This part is the rigid body of a 260 mm conveyor idler: it carries a cast polyurethane cover, 44 mm inside and 260 mm long, and turns on two ball bearings round a fixed 10 mm shaft that passes right through. Measured from mid-length on the roller's axis, the bearings' outward faces lie at ±130 mm; each bearing is 34.989 to 35.000 mm across and 11 mm wide, with 0.6 mm corners, and the opening behind it must be 24.3 to 31 mm across so that only the outer ring is touched. The cover brings in 1,500 N spread along its length, 750 N to each bearing, and 200 N of thrust either way, in dry indoor air at -10 to 60 °C; 2,000 are needed a year, at no more than 1.8 kg each.

The load turns relative to the outer rings, so both need a press fit that survives 60 °C. Steel C45 expands with the bearings; in aluminium an average fit would let go. A solid bar would be too heavy, so I turn the part from 48 × 9 mm seamless tube and leave its 30 mm bore as drawn. That bore also forms the shoulders, within the 24.3 to 31 mm allowed.

Each seat is 34.984 mm across, held between 34.975 and 34.992 mm, and 11 mm deep, which puts the bearing flush. The fit is 0.011 mm tight on average, but 0.003 mm loose at the extreme. The seat's 0.4 mm corner clears the bearing's 0.6 mm one. A lead-in 1.5 mm long at 15° starts the ring square. Beside the seat 4.5 mm of steel remains, and 4.1 mm at the mouth.

The outside is a plain 44 mm cylinder, blasted and primed for the polyurethane. Thrust puts only 200 / (π × 44 × 260) = 0.006 MPa on it, so grooves are unnecessary. Blackening protects the bare ends.

The part in FreeCAD (millimetres):

```python
"""Core. Blackened steel tube with a bearing seat in each end; its outside is blasted and primed from end to end."""

import math

import FreeCAD as App
import Part
from FreeCAD import Vector

LENGTH = 260
END = LENGTH / 2
BEARING_D = 35
BEARING_W = 11
CORE_D = 44
CORE_BORE = 30  # the tube's own bore; its shoulders touch the outer rings only
SEAT_D = BEARING_D - 0.016  # housing seat for a 6300, 35 N7 to ISO 286, but no tighter than M7 (34.975)
SEAT_CORNER = 0.4  # clears the bearing's corner
LEAD_L = 1.5  # longer than the bearing's corner, so that the ring starts square
LEAD_ANGLE = 15  # to the axis
LEAD_W = LEAD_L * math.tan(math.radians(LEAD_ANGLE))

core = Part.makeCylinder(CORE_D / 2, LENGTH, Vector(0, 0, -END))
core = core.cut(Part.makeCylinder(CORE_BORE / 2, LENGTH, Vector(0, 0, -END)))

seat = Part.makeCylinder(SEAT_D / 2, BEARING_W, Vector(0, 0, END - BEARING_W))
corner = [e for e in seat.Edges if e.CenterOfMass.z < END - BEARING_W + SEAT_CORNER]
seat = seat.makeFillet(SEAT_CORNER, corner)
lead = Part.makeCone(SEAT_D / 2, SEAT_D / 2 + LEAD_W, LEAD_L, Vector(0, 0, END - LEAD_L))

for angle in (0, 180):
    core = core.cut(seat.rotated(Vector(0, 0, 0), Vector(1, 0, 0), angle))
    core = core.cut(lead.rotated(Vector(0, 0, 0), Vector(1, 0, 0), angle))

result = core
Part.show(result)
```
